Each landing leg of a small drone is a pair of these plates, 25 mm apart and tied together by M3 spacers; we use 8,000 plates a year.

Take y outward from the body's centre line and h downward from the underside of the upper body plate. That plate is 2.4 thick and has a slot 2.7 wide from y 44.85 to 61.15. The lower body plate lies from h 15 to 17.4, with a slot 2.7 wide from y 42.85 to 63.15. The leg goes in foot first through the lower slot before the upper plate is laid on, and the two plates must then hold it.

Between the plates, a folded arm comes to rest with its side at y 66.55. An open arm pushes on the leg's face near y 48 with up to 200 N.

The foot stands at h 143, y about 90. In a bad landing it takes 22 N upward and 11 N fore or aft.

Trapping the leg between the two body plates needs no bracket. A 16 mm tab fills the upper slot, a 20 mm neck fills the lower one, and a shoulder 15 mm high sits between them. The shoulder runs out to y = 66.5, so its edge stops the folded arm and its face takes the open one.

I rout it from 2.4 mm FR4, which springs back after a hard landing where soft aluminium would stay bent. Round reliefs at the tab and neck let the square shoulders seat.

Below the body the leg bows outward to the foot. The shin is about 15 mm wide, so it threads through the 20.3 mm slot. Four windows save weight. Below the spacers, the shin window leaves 10.6 mm of sheet, 69 mm from the foot: 11 × 69 / (10.6 × 2.4² / 6) = 75 MPa, against about 380. Two 3.2 mm holes take the spacer screws.

The model, in build123d:

```python
"""Leg plate, drawn flat: the outline's x runs outward from the body's centre line (the brief's y), its y downward from the underside of the upper body plate (the brief's h)."""

from build123d import *

SCREW_HOLE = 3.2
BOLT_HEAD_H = 3
WASHER_FREE, WASHER_PRESSED = 0.85, 0.1  # pressed so far, it clamps with 600 N
TUBE = 15
PIVOT_RADIUS, PIVOT_ANGLE = 85.5, 120
OPEN_ANGLE = 118  # front arm to tail arm, in flight
STOP_PLAY = 0.05
SHEET = 2.4  # stock glass-epoxy sheet
WASHER_H = WASHER_FREE - WASHER_PRESSED
MAIN_Z = BOLT_HEAD_H + WASHER_H
ARM_Z = MAIN_Z + SHEET
CORNER = 1.3  # sharp window corners keep the router's radius
ROOT_IN = 39  # shoulder between the plates
NECK_IN, NECK_OUT = 43, 63
NECK_RISE = 3  # straight edge by which the neck enters its slot
TAB_IN, TAB_OUT, TAB_LEAD = 45, 61, 0.6
RELIEF = 2  # at the inside corners of neck, tab and their slots
LEG_HEIGHT = 143
LEG_OUTER = [(84, 42, 65), (101, 82, 110), (95.5, LEG_HEIGHT, 4)]
LEG_INNER = [(85, LEG_HEIGHT, 4), (82.5, 71, 95), (65, 39, 80)]
LEG_WINDOWS = {
    "thigh": [(51, 20.5, CORNER), (66.5, 36, 2), (72, 35, 2), (57.5, 20.5, 2)],
    "knee": [(75, 48.5, 2), (81.5, 60.5, 2), (86, 58.5, 2), (79.5, 46.5, 2)],
    "shin": [(85.5, 72, 2), (88.5, 95, 2), (94.5, 95, 2), (90, 71, 2)],
    "foot": [(87.5, 118, 2), (88, 140, 2), (92.5, 140, 2), (94, 118, 2)],
}
LEG_TIES = [(71, 42), (84, 65)]
SIDES = (1, -1)


def arm_place(side):
    """Pivot and heading of an arm: side 1 is the far one, -1 the near one, which is rolled over, 0 the tail."""
    heading = Rot(0, 0, side * (OPEN_ANGLE - PIVOT_ANGLE)) * Rot(180 if side < 0 else 0, 0, 0)
    return Rot(0, 0, side * PIVOT_ANGLE) * Pos(PIVOT_RADIUS, 0, ARM_Z + TUBE / 2) * heading


def on_arm(side, along, across=0):
    point = (arm_place(side) * Pos(along, across)).position
    return point.X, point.Y


PIVOTS = [on_arm(side, 0) for side in SIDES]
ROOT_OUT = round(PIVOTS[0][1] - TUBE / 2 - STOP_PLAY, 1)  # the rear leg plate stops the folded arm


def rounded(corners):
    """A polygon with its own radius at each corner."""
    with BuildSketch() as shape:
        Polygon(*[(x, y) for x, y, _ in corners], align=None)
        for x, y, radius in corners:
            if radius:
                fillet(shape.vertices().sort_by_distance((x, y, 0))[0], radius)
    return shape.sketch


neck_top = TUBE + SHEET
outline = [
    (NECK_IN, neck_top, 0), (NECK_IN, TUBE, 0), (ROOT_IN, TUBE, TAB_LEAD), (ROOT_IN, 0, TAB_LEAD),
    (TAB_IN, 0, 0), (TAB_IN, -SHEET, TAB_LEAD), (TAB_OUT, -SHEET, TAB_LEAD), (TAB_OUT, 0, 0),
    (ROOT_OUT, 0, TAB_LEAD), (ROOT_OUT, TUBE, TAB_LEAD), (NECK_OUT, TUBE, 0), (NECK_OUT, neck_top + NECK_RISE, CORNER),
    *LEG_OUTER, *LEG_INNER,
]
with BuildPart() as plate:
    with BuildSketch():
        add(rounded(outline))
        for window in LEG_WINDOWS.values():
            add(rounded(window), mode=Mode.SUBTRACT)
        with Locations((NECK_IN - RELIEF / 2, TUBE), (NECK_OUT + RELIEF / 2, TUBE), (TAB_IN - RELIEF / 2, 0), (TAB_OUT + RELIEF / 2, 0)):
            Circle(RELIEF / 2, mode=Mode.SUBTRACT)
    extrude(amount=SHEET)
    with Locations(*LEG_TIES):
        Hole(SCREW_HOLE / 2)

result = plate.part
```
